Four of these carry the push of a pipettor's piston drive down to the plate that strips off its tips. Datum: the plate's upper face at rest, z up.
- Plate: 6 mm thick here, threaded M3. Nothing may stand out below it.
- The rod slides in a 4.2 mm hole up to z = 53 and a 4.4 mm hole from there to z = 56. Above that a well 7.5 mm wide is open to the head's upper face, at z = 69.
- The drive must meet it at z = 82, not earlier, and push it down 13 mm, to the level of that face.
- A return spring, 4.8 mm inside and 6 mm outside, stands at z = 56. It goes on last, from above, and must be held at 24 mm length.
- The rod is screwed in from above, through the finished head.
- Load: 610 N over the four.
- Wiped with 70% ethanol.
- 800 a year.

The rod is 4 mm thick and 82 mm long above its shoulder, so the drive meets it exactly where stripping should begin. The shoulder seats on the plate and takes the push; the M3 stud only holds. At 5.2 mm the stud stays 0.8 mm inside the plate. A 1.5 mm undercut behind its thread lets the shoulder seat fully.

A groove at z = 80, 3.2 mm in diameter and 0.7 mm wide, takes a retaining clip. This holds the spring at 80 - 56 = 24 mm and can be fitted after the rod is in.

A 1.5 mm cross hole at z = 76 takes a tommy bar for tightening. It lies 7 mm above the head's face, so it can be reached until the spring covers it. This is the weakest section under load: 610 / 4 = 153 N on 6.7 mm², or 23 MPa.

It is sawn and turned from 4 mm bar of stainless 303, which cuts freely and withstands the ethanol.

The model, in OpenSCAD:

```openscad
// Stripper rod.

$fn = 96;
eps = 0.01;

BLOCK_Z = 237;
BLOCK_H = 53;
SEAL_PLATE_H = 16;
SEAL_Z = BLOCK_Z + BLOCK_H;
FLOOR_Z = SEAL_Z + SEAL_PLATE_H;
RELIEF = 0.7;  // undercut at the end of a stud's thread
RELIEF_L = 1.5;
BLOW_OUT = 2;
EJECT = 13;
SLAT_Z = FLOOR_Z + BLOW_OUT + EJECT;
ROD_D = 4;
ROD_L = SLAT_Z - BLOW_OUT - BLOCK_Z;
ROD_M = 3;
ROD_STUD = 5.2;
CLIP_D = 3.2;
CLIP_GROOVE = 0.7;
CLIP_Z = ROD_L - 2;

// Revolves a closed profile of [diameter, z] about z.
module turned(profile) {
    rotate_extrude()
        polygon([for (p = profile) [p[0] / 2, p[1]]]);
}

module rod() {
    difference() {
        turned([
            [0, -ROD_STUD],
            // threaded stud, up to its shoulder
            [ROD_M - 0.8, -ROD_STUD],
            [ROD_M, -ROD_STUD + 0.4],
            [ROD_M, -RELIEF_L],
            [ROD_M - RELIEF, -RELIEF_L],
            [ROD_M - RELIEF, 0],
            [ROD_D, 0],
            // clip groove
            [ROD_D, CLIP_Z],
            [CLIP_D, CLIP_Z],
            [CLIP_D, CLIP_Z + CLIP_GROOVE],
            [ROD_D, CLIP_Z + CLIP_GROOVE],
            [ROD_D, ROD_L],
            [0, ROD_L]
        ]);
        // for a tommy bar
        translate([0, 0, CLIP_Z - 4])
            rotate([0, 90, 0])
                cylinder(d = 1.5, h = ROD_D + 2 * eps, center = true);
    }
}

rod();
```
